- Joins a desk fan's head to its base and lets the head tilt. Datum: the pivot, with the head level; y up, z forward.
- Below, it swings on an M5 bolt in a slot 11.6 mm wide, whose level floor is 13 mm under the pivot. A 24 × 0.8 mm fibre washer lies on its left. On its right presses a flat steel end, 14 mm round with flats 10 mm apart. Friction on both sides holds the aim.
- It must stop on the slot's floor at 20° down and 28° up.
- Above, it enters the plastic housing from below at y = 49, through an opening 9.4 mm wide that narrows to 8.5 mm, from z = 4 to 13.
- ST2.9 screws at x = ±21.5: two at y = 57.5 (housing seats at z = 4 and 13) and two at y = 70.5 (front seat at z = 9).
- Worst load: 30 N backward at y = 111.5, or 3.3 N m at the pivot.
- Yearly need: 50,000.

Flat friction faces, two stops and a wide screwed head in one piece point to die-cast zinc. The die parts midway between the friction faces, so both lie square to the pull. Slides form the cross head and a rectangular pocket in the front of the tongue.

The tongue is 10 mm thick, which leaves 0.8 mm of play beside the washer. Its underside has two flat shoulders reaching 9 mm ahead of and behind the pivot, angled to lie flat on the floor at 20° down and 28° up. Rounded corners leave a lever of about 8.3 mm, so 3.3 N m puts 400 N on a shoulder.

The stem is 8 mm thick, cored from both sides to a 4 mm web to keep the walls even. Near its top it is 9.4 mm deep, and the 30 N push gives only about 20 MPa.

The head is a bar with two upright horns. Its four screws form a rectangle of 43 × 13 mm, which resists both nodding and twisting.

The part in FreeCAD (millimetres):

```python
"""Neck. Origin on the pivot; with the head level, y is up and z forward."""

import math
import FreeCAD as App
import Part
from FreeCAD import Vector

TILT_UP, TILT_DOWN = 28, 20  # its stops
RISE, REACH = 111.5, 43  # from the pivot up and forward to the middle of the guard's rim
PIVOT_HOLE = 5.4  # for M5
SLOT_DROP = 13
SEAM_Z = -39
WALL = 2
SHIELD_LOW = -62.5
SCREW_X = 21.5
SCREW_Y = -54
SCREW_SEAT_Z = -28
SCREW_HOLE = 3.3
TONGUE_T, TONGUE_TOP, STEM_T = 10, 15.5, 8
STOP_L, WEB_T = 9, 4
POCKET_W, POCKET_H, POCKET_Y, POCKET_DEPTH = 6.4, 8.4, -1.5, 7
CROSS_Y, CROSS_FRONT, CROSS_REAR = RISE + SCREW_Y, REACH + SCREW_SEAT_Z - WALL, REACH + SEAM_Z
CROSS_W, CROSS_T, HORN_L, PAD_H = 7, 5, 13, 1


def sin(angle):
    return math.sin(math.radians(angle))


def cos(angle):
    return math.cos(math.radians(angle))


def on_floor(tilt, ahead):
    """The point (y, z) of the tongue that lies on the slot's floor at this tilt, so far ahead of the pivot."""
    return (-SLOT_DROP * cos(tilt) - ahead * sin(tilt), ahead * cos(tilt) - SLOT_DROP * sin(tilt))


def rounded(points, radii):
    """The edges of a polygon with a radius for each corner; the last edge leads back to the first point."""
    arcs, ends = [], []
    for i, (point, radius) in enumerate(zip(points, radii)):
        if radius == 0:
            arcs.append(None)
            ends.append((point, point))
            continue
        back = (points[i - 1] - point).normalize()
        on = (points[(i + 1) % len(points)] - point).normalize()
        half_angle = back.getAngle(on) / 2
        run = radius / math.tan(half_angle)
        start, end = point + back * run, point + on * run
        top = point + (back + on).normalize() * (radius / math.sin(half_angle) - radius)
        arcs.append(Part.Arc(start, top, end).toShape())
        ends.append((start, end))
    edges = []
    for i, arc in enumerate(arcs):
        if arc:
            edges.append(arc)
        edges.append(Part.LineSegment(ends[i][1], ends[(i + 1) % len(ends)][0]).toShape())
    return edges


def tapered(wire, along, angle, join=0):
    """A solid that narrows from the wire by this angle."""
    far = wire.makeOffset2D(-along.Length * math.tan(math.radians(angle)), join).Wires[0]
    return Part.makeLoft([wire, far.translated(along)], True, True)


nose, heel = on_floor(-TILT_DOWN, STOP_L), on_floor(TILT_UP, -STOP_L)
bend = RISE + SHIELD_LOW - 3
side = Vector(1, 0, 0)

outline = [
    Vector(0, y, z)
    for y, z in (
        on_floor(-TILT_DOWN, 3), nose, (TONGUE_TOP, nose[1]), (TONGUE_TOP, -7),
        (5, heel[1]), heel, on_floor(TILT_UP, -3),
    )
]
edges = rounded(outline, [0, 1.2, 1.2, 1.2, 1.2, 1.2, 0])
edges[-1] = Part.Arc(outline[-1], Vector(0, 1 - SLOT_DROP, -1), outline[0]).toShape()
tongue = tapered(Part.Wire(edges), side * (TONGUE_T / 2), 1.5)

# the stem narrows from the middle plane to its side
stem = Part.makePolygon([
    Vector(0, 0, -9), Vector(0, bend, CROSS_REAR), Vector(0, CROSS_Y, CROSS_REAR),
    Vector(0, CROSS_Y, CROSS_FRONT), Vector(0, bend, CROSS_FRONT), Vector(0, 0, 9),
    Vector(0, 0, -9),
])
stem = tapered(stem, side * (STEM_T / 2), 1.5, 2)

web = Vector(WEB_T / 2, 0, 0)
stem_pocket = Part.Face(Part.makePolygon([
    Vector(web.x, y, z)
    for y, z in (
        (0, -8.5), (TONGUE_TOP - 2, -3), (bend - 2, CROSS_REAR + 1.5),
        (bend - 2, CROSS_FRONT - 2), (TONGUE_TOP, 8), (0, 8), (0, -8.5),
    )
])).extrude(side * TONGUE_T)
pockets = (
    Part.makeCylinder(SLOT_DROP - 3, TONGUE_T, web, side)
    .fuse(stem_pocket)
    .cut(Part.makeCylinder(5.5, TONGUE_T, web, side))
    .cut(Part.makeBox(
        TONGUE_T, POCKET_H + 4, SLOT_DROP, Vector(web.x, POCKET_Y - (POCKET_H + 4) / 2, 0)
    ))
    .removeSplitter()
)
pockets = pockets.makeFillet(0.5, [e for e in pockets.Edges if e.BoundBox.XMax < web.x + 0.1])

neck = (
    tongue
    .fuse(stem)
    .cut(pockets)
    .cut(Part.makeCone(PIVOT_HOLE / 2 - 0.1, PIVOT_HOLE / 2 + 0.1, TONGUE_T / 2, Vector(0, 0, 0), side))
)
neck = neck.fuse(neck.mirror(Vector(0, 0, 0), side)).removeSplitter()

# cores the tongue ahead of the pivot; no nut goes into it
nut_pocket = [
    Vector(x * POCKET_W / 2, POCKET_Y + y * POCKET_H / 2, nose[1])
    for x, y in ((-1, -1), (1, -1), (1, 1), (-1, 1))
]
nut_pocket = tapered(Part.Wire(rounded(nut_pocket, [0.6] * 4)), Vector(0, 0, -POCKET_DEPTH), 2.5)
neck = neck.cut(nut_pocket)

# the cross head: a bar and two horns, on four screws
middle, half = CROSS_REAR + CROSS_T / 2, CROSS_T / 2
horn = (CROSS_W - 0.5) / 2
right = [
    (SCREW_X, CROSS_Y - CROSS_W / 2),
    (SCREW_X + horn, CROSS_Y),
    (SCREW_X + horn, CROSS_Y + HORN_L),
    (SCREW_X - horn, CROSS_Y + HORN_L),
    (SCREW_X - horn, CROSS_Y + CROSS_W / 2),
]
left = [(-x, y) for x, y in reversed(right)]
cross = Part.Wire(rounded(
    [Vector(x, y, middle) for x, y in right + left],
    [0, 0, 0, 0, 2, 2, 0, 0, 0, 0],
))

up, down = Vector(0, 0, 1), Vector(0, 0, -1)
solids = [tapered(cross, up * half, 2), tapered(cross, down * half, 2)]
holes = []
for y, ahead, behind in ((CROSS_Y, CROSS_FRONT - CROSS_REAR - half, half), (CROSS_Y + HORN_L, half, half + PAD_H)):
    for x in (-SCREW_X, SCREW_X):
        seat = Vector(x, y, middle)
        solids.append(Part.makeCone(3.9, 3.7, ahead, seat, up))
        solids.append(Part.makeCone(3.9, 3.75, behind, seat, down))
        holes.append(Part.makeCone(SCREW_HOLE / 2, SCREW_HOLE / 2 + 0.25, ahead, seat, up))
        holes.append(Part.makeCone(SCREW_HOLE / 2, SCREW_HOLE / 2 + 0.2, behind, seat, down))
neck = neck.fuse(solids).cut(holes)

result = neck.removeSplitter()
Part.show(result)
```
